This arm carries the tooling of a welding clamp and is changed on the line. Datum: pivot axis x = y = 0, lever's middle plane z = 0, arm toward -x.
- Lever boss: flat underside at z = -13, 26 mm round at (-66, 37.5), with a 17 mm recess, 5.5 mm deep, and an M10 screw coming down to z = -26.
- An 8 mm dowel stands 10 mm out of the same flat at (-46, 42.5).
- Elsewhere the lever's underside is at z = -6. The clamp's nose has a radius of 46 about the pivot.
- Tooling: holes at x = -114, -99, -84 and -69, alternately 6 H7 and M10, opening on the face y = 5, centred at z = -16.
- Load: 8.1 kN toward -y at x = -99.
- Nothing below z = -27; spatter.
- 1,200 a year.

A bar 25 x 20 mm fills the height between z = -6 and -26. At the dowel hole 15 mm inboard of the load it sees 8,100 x 15 / 1,458 = 83 MPa, and about as much next to the boss. Stiffness and hard-wearing threads count more than strength here, and tempered 42CrMo4 flat bar gives both. It is milled, since every face that matters is flat, apart from the stub and the holes.

Around the boss the arm is cut down by 7 mm to meet the flat. A stub of 16.96 mm and a hole for the dowel, 20.6 mm apart, carry the torque: 8.1 kN x 33 / 20.6 = 13 kN on the dowel. The screw holds the arm on the flat. Stub and dowel hole are finished in one set-up, so that arms interchange.

The M10 hole at x = -69 is blind, with 13 mm of thread, because the lever's boss lies behind it. The other three go through.

The part in CadQuery (millimetres):

```python
"""Arm. Its stub and the tail pin carry the torque; the screw holds it on the lever's pad."""

import math
import cadquery as cq

LEAD = 0.4
PIN_PLAY = 0.03
LEVER_T = 12
BOSS, BOSS_R, BOSS_H, BOSS_TOP_X = (-66, 37.5), 13, 26, -54
BOSS_FLAT_Y, BOSS_RAMP = BOSS[1] - BOSS_R, (BOSS_H - LEVER_T) / 2
KNEE_X = -44
ARM_SCREW = 10
ARM_TIP_X, ARM_Y, ARM_W, ARM_T = -121, 5, 25, 20
ARM_HOLE_X, ARM_PITCH, ARM_DOWEL, ARM_THREAD = -114, 15, 6, 10
ARM_CLEAR = 10.2
ARM_ROOT_X = -61
ARM_SEAT_PLAY = 0.5
ARM_BLIND = 13
STUB_D = 17
STUB_H = 5
STUB_PLAY = 0.04
TAIL = (-46, 42.5)
TAIL_R = 8
TAIL_PIN_D = 8
PITCH = 1.5
CORE = 8.5
POINT = 0.3


def drilled_depth(depth):
    """How deep the core drill of a blind thread goes."""
    return depth + 2 * PITCH + 0.2


def blind_tap(origin, d, depth):
    drilled, r, core = drilled_depth(depth), d / 2, CORE / 2
    return (
        cq.Workplane("XY", origin=origin)
        .polyline([(0, 0), (r + LEAD, 0), (r, LEAD), (r, depth), (core, depth), (core, drilled), (0, drilled + POINT * CORE)])
        .close()
        .revolve(360, (0, 0, 0), (0, 1, 0))
    )


def bore(part, plane, points, d, depth):
    """A flat-ended or through hole with a lead-in."""
    return part.copyWorkplane(plane).pushPoints(points).cskHole(d, d + 2 * LEAD, 90, depth)


def pad_outline(z):
    """The boss drawn out to the tail pin, where lever and arm lie on each other."""
    dx, dy = TAIL[0] - BOSS[0], TAIL[1] - BOSS[1]
    along = math.atan2(dy, dx)
    turn = math.acos((BOSS_R - TAIL_R) / math.hypot(dx, dy))
    left, right = along + turn, along - turn

    def on(centre, r, angle):
        return (centre[0] + r * math.cos(angle), centre[1] + r * math.sin(angle))

    return (
        cq.Workplane("XY", origin=(0, 0, z))
        .moveTo(*on(BOSS, BOSS_R, right))
        .lineTo(*on(TAIL, TAIL_R, right))
        .threePointArc(on(TAIL, TAIL_R, along), on(TAIL, TAIL_R, left))
        .lineTo(*on(BOSS, BOSS_R, left))
        .threePointArc((BOSS[0] - BOSS_R, BOSS[1]), on(BOSS, BOSS_R, right))
        .close()
    )


ARM_HOLES = [ARM_HOLE_X + k * ARM_PITCH for k in range(4)]
ARM_Z = -LEVER_T / 2 - ARM_T / 2
far = ARM_Y + ARM_W
neck_x = BOSS[0] - math.sqrt(BOSS_R**2 - (BOSS[1] - far) ** 2)

part = (
    cq.Workplane("XY", origin=(0, 0, -LEVER_T / 2))
    .polyline([(ARM_TIP_X, ARM_Y), (ARM_ROOT_X, ARM_Y), (BOSS_TOP_X, BOSS_FLAT_Y), (BOSS_TOP_X, BOSS[1]), BOSS, (BOSS[0], far), (ARM_TIP_X, far)])
    .close()
    .extrude(-ARM_T)
    .union(pad_outline(-LEVER_T / 2).extrude(-ARM_T))
)
part = part.edges(cq.selectors.NearestToPointSelector((BOSS_TOP_X, far, ARM_Z))).fillet(4)
part = part.edges(cq.selectors.NearestToPointSelector((neck_x, far, ARM_Z))).fillet(4)

seat = cq.Workplane("XY", origin=(*BOSS, -BOSS_H / 2))
seat_r = BOSS_R + ARM_SEAT_PLAY
part = part.cut(seat.circle(seat_r).extrude(BOSS_RAMP))
part = part.cut(
    cq.Workplane("XY", origin=(*BOSS, -BOSS_H / 2))
    .box(KNEE_X - BOSS[0], 2 * seat_r, BOSS_RAMP, centered=(False, True, False))
)
part = part.cut(
    cq.Workplane("XY", origin=(BOSS[0], far, -BOSS_H / 2))
    .box(5 * BOSS_R, 2 * BOSS_R, BOSS_RAMP, centered=(True, False, False))
)

stub = (
    cq.Workplane("XY", origin=(*BOSS, -BOSS_H / 2))
    .circle((STUB_D - STUB_PLAY) / 2)
    .extrude(STUB_H)
    .faces(">Z")
    .chamfer(LEAD)
)
part = part.union(stub)

stub_top = cq.Workplane("XY", origin=(0, 0, STUB_H - BOSS_H / 2))
part = bore(part, stub_top, [BOSS], ARM_CLEAR, STUB_H)
part = part.copyWorkplane(stub_top).pushPoints([BOSS]).hole(ARM_SCREW, ARM_T)

pad_top = cq.Workplane("XY", origin=(0, 0, -BOSS_H / 2))
part = bore(part, pad_top, [TAIL], TAIL_PIN_D + PIN_PLAY, ARM_T)

front = cq.Workplane("XZ", origin=(0, ARM_Y, ARM_Z))
part = bore(part, front, [(x, 0) for x in ARM_HOLES[::2]], ARM_DOWEL, ARM_W + 1)
part = bore(part, front, [(ARM_HOLES[1], 0)], ARM_THREAD, ARM_W + 1)
part = part.cut(blind_tap((ARM_HOLES[3], ARM_Y, ARM_Z), ARM_THREAD, ARM_BLIND))

result = part
```
